Two trains of three spur gears run in grease in the side of a robot's wrist. Their case is open on one side and needs a lid, which also steadies the middle gears' pin.

Measured from the bend axis, back along the case's centreline:
- The case's rim runs round two centres, at 0 and 128, with an outer radius of 48 and a width of 11.
- M5 threads in the rim: on the centreline at -42.5 and 170.5; at 0, 64 and 128, each 42.5 to either side.
- A 12 mm pin at 64 stands 3 mm proud of the rim, the last 0.5 mm of it chamfered. It presses sideways with up to 0.7 kN.
- The gear shafts end 2 mm below the rim.
- Grease goes in and out through M10 plugs with 8 mm of thread.
- Grease must stay in, coolant out. The wrist is at the arm's far end, so weight counts. 300 a year.

The pin decides the thickness. Its hole must be blind, or grease creeps out along it. Reamed 3.5 deep, it needs a pilot drill whose point goes 6.7 mm in. A 6 mm lid would be pierced; 8 mm keeps 1.3 under the point. Less its chamfer, the pin bears on 12 x 2.5 mm, so 0.7 kN presses with 23 MPa, which 5052 aluminium takes.

Eight millimetres also takes the whole thread of the M10 plugs, which end flush inside, 30 mm to the side of the nearest shaft. Their two threads lie diagonally across the middle gears, so fresh grease has to pass these before it leaves.

The outline follows the rim, 224 x 96, laser-cut from sheet. The pin's hole and the eight screw holes are then drilled from the inner side in one set-up, so they agree. The flat inner face lies on sealant.

The model, in FreeCAD:

```python
"""Side cover. The origin lies on the bend axis, in the inner face. x runs forward, so places back along the case are negative; z runs outward."""

import math
import FreeCAD as App
import Part
from FreeCAD import Vector

TIGHT = 0.03
CLEARANCE = {3: 3.4, 4: 4.5, 5: 5.5, 6: 6.6, 8: 9, 10: 11, 12: 13.5, 16: 18, 20: 22}
DRILL_POINT = 140


def rise(run, angle):
    return run * math.tan(math.radians(angle))


def spun(points):
    """The solid that an outline of (r, z) gives about z."""
    outline = Part.makePolygon([Vector(r, 0, z) for r, z in points + points[:1]])
    return Part.Face(outline).revolve(Vector(0, 0, 0), Vector(0, 0, 1), 360)


def through(points, d, thick):
    """Cutters for holes right through a sheet."""
    return [Part.makeCylinder(d / 2, thick + 2, Vector(x, y, -1)) for x, y in points]


MITRE_APEX = -128  # the rim's rear centre, from the bend axis
CORE_D = 12
SIDE_COVER_THICK = 8
SIDE_CASE_R = 48
SIDE_BOLTS = [(42.5, 0), (MITRE_APEX - 42.5, 0), *[(x, s * 42.5) for x in (0, MITRE_APEX / 2, MITRE_APEX) for s in (1, -1)]]
SIDE_PLUG = [(-32, 26), (MITRE_APEX + 32, -26)]  # grease inlet and outlet

r = SIDE_CASE_R
front_low, front_high = Vector(0, -r, 0), Vector(0, r, 0)
rear_low, rear_high = Vector(MITRE_APEX, -r, 0), Vector(MITRE_APEX, r, 0)
outline = Part.Wire([
    Part.Arc(front_low, Vector(r, 0, 0), front_high).toShape(),
    Part.LineSegment(front_high, rear_high).toShape(),
    Part.Arc(rear_high, Vector(MITRE_APEX - r, 0, 0), rear_low).toShape(),
    Part.LineSegment(rear_low, front_low).toShape(),
])
cover = Part.Face(outline).extrude(Vector(0, 0, SIDE_COVER_THICK))

# blind, to keep the grease in
pin_r = (CORE_D + TIGHT) / 2
core = (CORE_D - 0.2) / 2  # drilled before reaming
pin_depth = 3.5
drill_depth = pin_depth + 1
tip = rise(core, 90 - DRILL_POINT / 2)
SIDE_COVER_PIN = spun([
    (0, 0),
    (pin_r, 0),
    (pin_r, pin_depth),
    (core, pin_depth),
    (core, drill_depth),
    (0, drill_depth + tip),
]).translated(Vector(MITRE_APEX / 2, 0, 0))

result = cover.cut([
    *through(SIDE_BOLTS, CLEARANCE[5], SIDE_COVER_THICK),
    SIDE_COVER_PIN,
    *through(SIDE_PLUG, 10, SIDE_COVER_THICK),
])
Part.show(result)
```
